Cable bays stand side by side under a switchgear tank; this is a bay's right-hand wall. In mm: x from the bay's middle, y back from the unit's front, z from the floor.

- 4.8 rivets through seats at x 159: y 224 and 427, each at z 54 and 200; y 508 at z 59, 174, 289, 404; y 79 at z 120 and 445.
- Sill in front, its face at y 52: 4.8 rivets at x 145, z 11 and 31.
- Cover studs (neck 8, head 16) hang at x 147, z 160 and 480; they enter 14 to 20 higher.
- An apron starts at z 557 above the front.
- Tank rests at z 614 (y 172 to 477) and z 463 behind; shelf at z 612 in front. Load 0.6 kN.
- Earth bar passes at y 490 to 495, z 92 to 122.
- The next bay's wall is at x 170.5 and ends at y 545; arc gas must not enter between.
- Rivets and studs bond electrically.
- 1,200 a year, indoors.

The wall must carry the tank on its edge, hold rivets on seats that stand inside it, and close the gap to its neighbour. I make it from 1.5 mm DC01 sheet, punched on a turret press, which also forms the ten raised seats, and then bent.

The seats stand in by 4 mm, so the rivet heads sink below the outer face and stay clear of the next wall. The upper edge steps from 614 down to 463 mm to follow the tank.

In front a 31.5 mm jamb is folded inward. It carries two keyholes, 18 mm wide for the heads and 10 mm for the necks, which leaves 1 mm of play on each side. At the back a 14 mm flange turns outward. It spans the 6 mm gap and laps behind the next wall's end, so gas from behind meets sheet.

The earth bar passes through a 7 × 32 mm slot (y 489 to 496, z 91 to 123). A 14 × 36 mm slot would miss the need to keep arc gas out: about 350 mm² would stay open round the 5 × 30 mm bar, so gas from an arc in the bay itself could enter the gap and leave at its open front. The 1 mm left round the bar is filled with fire-stop sealant once the bar is in, pressed in behind it from above and below. The wall's edges leave slits too: 1 mm at the tank's step (y 477 to 478, z 463 to 614) and 2 mm behind the apron (y 52 to 54, z 557 to 612), about 150 and 110 mm². Both are filled with the same sealant from inside the bay, once the tank and the shelf are on. The next bay's wall borders the same gap, so I ask its designer for the same slot and seals. The part is powder coated, with rivet seats and keyholes masked so that they bond.

CAD program (CadQuery, mm):

```python
"""Partition right. x = 0 is the wall's outer face, 164.5 mm to the right of the bay's middle; y and z are the brief's."""

import cadquery as cq

SHEET = 2  # most panels, bent to an inside radius of one thickness
BEND = 2 * SHEET
RIVET_HOLE = 5
TANK_FRONT = 170
TANK_STEP = 478
TANK_FLOOR = 614
TANK_SUMP = 463
CELL_W, CELL_FRONT, CELL_BACK = 330, 50, 495
JAMB_W, JAMB_TOP = 32, 556
DIMPLE_D, DIMPLE_H = 16, 4
RUNNER_Y = (224, 427)
RUNNER_Z = (54, 200)
BACK_RIVETS = [(508, 59 + 115 * i) for i in range(4)]
SPARE_DIMPLES = [(79, 445), (246, 445)]
FRONT_TIES = [SPARE_DIMPLES[0], (SPARE_DIMPLES[0][0], 120)]
PARTITION_T = 1.5  # two stand between neighbours
SILL_RIVETS = [(x, z) for x in (-145, 145) for z in (11, 31)]
EARTH_SLOT = (489, 496, 91, 123)  # 1 mm all round the bar, filled with fire-stop sealant
COVER_LIFT = 14
HOOK_X = 147
HOOK_Z = (160, 480)
HOOK_HEAD, HOOK_NECK, HOOK_PLAY = 16, 8, 1  # a cover's studs, and their play all round in the keyholes
COVER_OFF = 20


def dimple(hollow=False, thick=SHEET):
    """An embossed seat that sinks toward -x from a sheet's face at x = 0, or the room inside it."""
    top = DIMPLE_D / 2
    base = 0 if hollow else -thick
    return (
        cq.Workplane("XY")
        .polyline([(base, 0), (base, top + DIMPLE_H), (base - DIMPLE_H, top), (base - DIMPLE_H, 0)])
        .close()
        .revolve(360, (0, 0, 0), (1, 0, 0))
    )


thick = PARTITION_T
seats = [(y, z) for y in RUNNER_Y for z in RUNNER_Z] + BACK_RIVETS + FRONT_TIES
half, face = CELL_W / 2 - SHEET + thick, CELL_FRONT + SHEET - thick
hook = HOOK_X - half
start, end, shelf = CELL_FRONT + BEND, CELL_BACK + 50, TANK_FLOOR - SHEET
edge = end - BEND
step = TANK_STEP - 1

web = (
    cq.Workplane("YZ")
    .moveTo(start, 0)
    .lineTo(edge, 0)
    .lineTo(edge, TANK_SUMP)
    .lineTo(step + 2, TANK_SUMP)
    .tangentArcPoint((step, TANK_SUMP + 2), relative=False)
    .lineTo(step, TANK_FLOOR - 5)
    .tangentArcPoint((step - 5, TANK_FLOOR), relative=False)
    .lineTo(TANK_FRONT + 2, TANK_FLOOR)
    .lineTo(TANK_FRONT + 2, shelf)
    .lineTo(start, shelf)
    .close()
    .extrude(-thick)
)

back_flange = (
    cq.Workplane("XY")
    .moveTo(0, edge)
    .lineTo(0, end - thick)
    .tangentArcPoint((thick, end), relative=False)
    .lineTo(14, end)
    .lineTo(14, end + thick)
    .lineTo(thick, end + thick)
    .tangentArcPoint((-thick, end - thick), relative=False)
    .lineTo(-thick, edge)
    .close()
    .extrude(TANK_SUMP)
)

jamb_edge = CELL_W / 2 - JAMB_W - half
jamb = (
    cq.Workplane("XY")
    .moveTo(jamb_edge, face)
    .lineTo(-2 * thick, face)
    .tangentArcPoint((0, face + 2 * thick), relative=False)
    .lineTo(0, start + 1)
    .lineTo(-thick, start + 1)
    .lineTo(-thick, face + 2 * thick)
    .tangentArcPoint((-2 * thick, face + thick), relative=False)
    .lineTo(jamb_edge, face + thick)
    .close()
    .extrude(JAMB_TOP)
)

wall = web.union(back_flange).union(jamb)

boss, hollow = dimple(thick=thick), dimple(hollow=True)
for y, z in seats:
    wall = wall.union(boss.translate((0, y, z))).cut(hollow.translate((0, y, z)))

rivet_holes = cq.Workplane("YZ").pushPoints(seats).circle(RIVET_HOLE / 2).extrude(-DIMPLE_H - thick)

y0, y1, z0, z1 = EARTH_SLOT
earth_slot = (
    cq.Workplane("YZ", origin=(0, (y0 + y1) / 2, (z0 + z1) / 2))
    .rect(y1 - y0, z1 - z0)
    .extrude(-DIMPLE_H - thick)
    .edges("|X")
    .fillet(2)
)

# keyholes, kept free of paint like the rivets' seats
jamb_face = cq.Workplane("XZ", origin=(0, face, 0))
head_d, neck_d = HOOK_HEAD + 2 * HOOK_PLAY, HOOK_NECK + 2 * HOOK_PLAY
heads = (
    jamb_face.pushPoints([(hook, z + (COVER_LIFT + COVER_OFF) / 2) for z in HOOK_Z])
    .slot2D(COVER_OFF - COVER_LIFT + head_d, head_d, 90)
    .extrude(-thick)
)
necks = (
    jamb_face.pushPoints([(hook, z + (HOOK_PLAY + COVER_LIFT) / 2) for z in HOOK_Z])
    .slot2D(COVER_LIFT - HOOK_PLAY + neck_d, neck_d, 90)
    .extrude(-thick)
)
sill_holes = (
    jamb_face.pushPoints([(x - half, z) for x, z in SILL_RIVETS[2:]])
    .circle(RIVET_HOLE / 2)
    .extrude(-thick)
)

result = wall.cut(rivet_holes).cut(earth_slot).cut(heads).cut(necks).cut(sill_holes)
```
